In each spindle's brake, two plates stand still between and behind the turning discs. I want one design for both, 320 pieces a year.

Dimensions are about the spindle's axis. The discs are 109 across, and the piston's nose presses between 99 and 109. The plate is gripped only at its rim, beyond 124, in a pocket of 146. There ten M6 screws pass on a 133 circle, at 30° steps with none at top or bottom, and an 8 mm oil tube passes at the top, at radius 67.

When the brake closes, the friction zone moves up to 0.6 along the axis while the rim stays fixed. It must have no play about the axis, or the workpiece would rock under the cutter.

The piston presses with 23.4 kN. The plate between the discs has two friction faces: 23.4 x 2 x 0.10 x 52 = 243 N m when the brake slips. It works in oil.

A sliding spline would have play, so the friction ring and the rim are one piece joined by flexible bridges. It is laser-cut from hardened spring-steel strip, 0.61 thick.

- **Friction ring:** bore 99, and solid to 109.5, so it backs the whole width of disc and piston nose.
- **Flexure:** two rows of eight slots, 2 wide, on 111.5 and 121.5. The rows are staggered by half a step. The 3 mm strip between them bends over about 17 from one bridge to the next; without slots, the sheet would have to bend across 7.5.
- **Bridges:** 6 wide. In the inner row each takes 243 / (8 x 0.05575) = 545 N, a mean shear of 149 MPa over 6 x 0.61. At the slots' ends I estimate about 1,050 MPa when the brake slips, so an endurance test is needed.
- **Rim:** 145.6 across. The slots end at 123.5, just inside the grip at 124, so they stay free.

The part in CadQuery (millimetres):

```python
"""Clamp plate. Its friction ring hangs on the rim by two rows of bridges: free along the axis, and without play about it."""

import math
import cadquery as cq

M4 = (4, 0.7)
M5 = (5, 0.8)
M6 = (6, 1)
M8 = (8, 1.25)
CLEAR = {M4: 4.5, M5: 5.5, M6: 6.6, M8: 9}
RECESS_PLAY = 0.4  # off the plate's diameter, so that it drops into its pocket
REAR_D = 146
REAR_PCD = 133
FRICTION_BORE = 99
DISC_T = 0.61
PACK_D = REAR_D - RECESS_PLAY
FLEX_SLOT_W, FLEX_SLOT_PCDS, FLEX_BRIDGE_W, FLEX_BRIDGES = 2, (111.5, 121.5), 6, 8
FEED_R = 67
TUBE_D = 8
TUBE_PLAY = 0.2


def round_about(diameter, angles):
    """Places on a bolt circle."""
    return [(diameter / 2 * math.cos(math.radians(a)), diameter / 2 * math.sin(math.radians(a))) for a in angles]


def spaced(count, start=0):
    return [start + 360 * k / count for k in range(count)]


REAR_ANGLES = [a for a in spaced(12) if a % 180 != 90]  # none at the top, where the oil tube passes, and none at the bottom


def arc_slot(pcd, start, end, width, depth):
    """A round-ended slot along a bolt circle, its end centres at the two angles."""
    inner = round_about(pcd - width, (start, (start + end) / 2, end))
    outer = round_about(pcd + width, (start, (start + end) / 2, end))
    (x0, y0), (x1, y1) = round_about(pcd, (start, end))
    (dx0, dy0), (dx1, dy1) = round_about(width, (start - 90, end + 90))
    return (
        cq.Workplane("XY")
        .moveTo(*inner[0])
        .threePointArc(inner[1], inner[2])
        .threePointArc((x1 + dx1, y1 + dy1), outer[2])
        .threePointArc(outer[1], outer[0])
        .threePointArc((x0 + dx0, y0 + dy0), inner[0])
        .close()
        .extrude(depth)
    )


# The whole ring, with its holes for the rear screws and the oil tube
plate = (
    cq.Workplane("XY")
    .circle(PACK_D / 2)
    .circle(FRICTION_BORE / 2)
    .pushPoints(round_about(REAR_PCD, REAR_ANGLES))
    .circle(CLEAR[M6] / 2)
    .pushPoints([(0, FEED_R)])
    .circle((TUBE_D + TUBE_PLAY) / 2)
    .extrude(DISC_T)
)

for row, pcd in enumerate(FLEX_SLOT_PCDS):
    half = math.degrees((FLEX_BRIDGE_W + FLEX_SLOT_W) / pcd)
    for a in spaced(FLEX_BRIDGES, row * 180 / FLEX_BRIDGES):
        plate = plate.cut(arc_slot(pcd, a + half, a + 360 / FLEX_BRIDGES - half, FLEX_SLOT_W, DISC_T))

result = plate
```
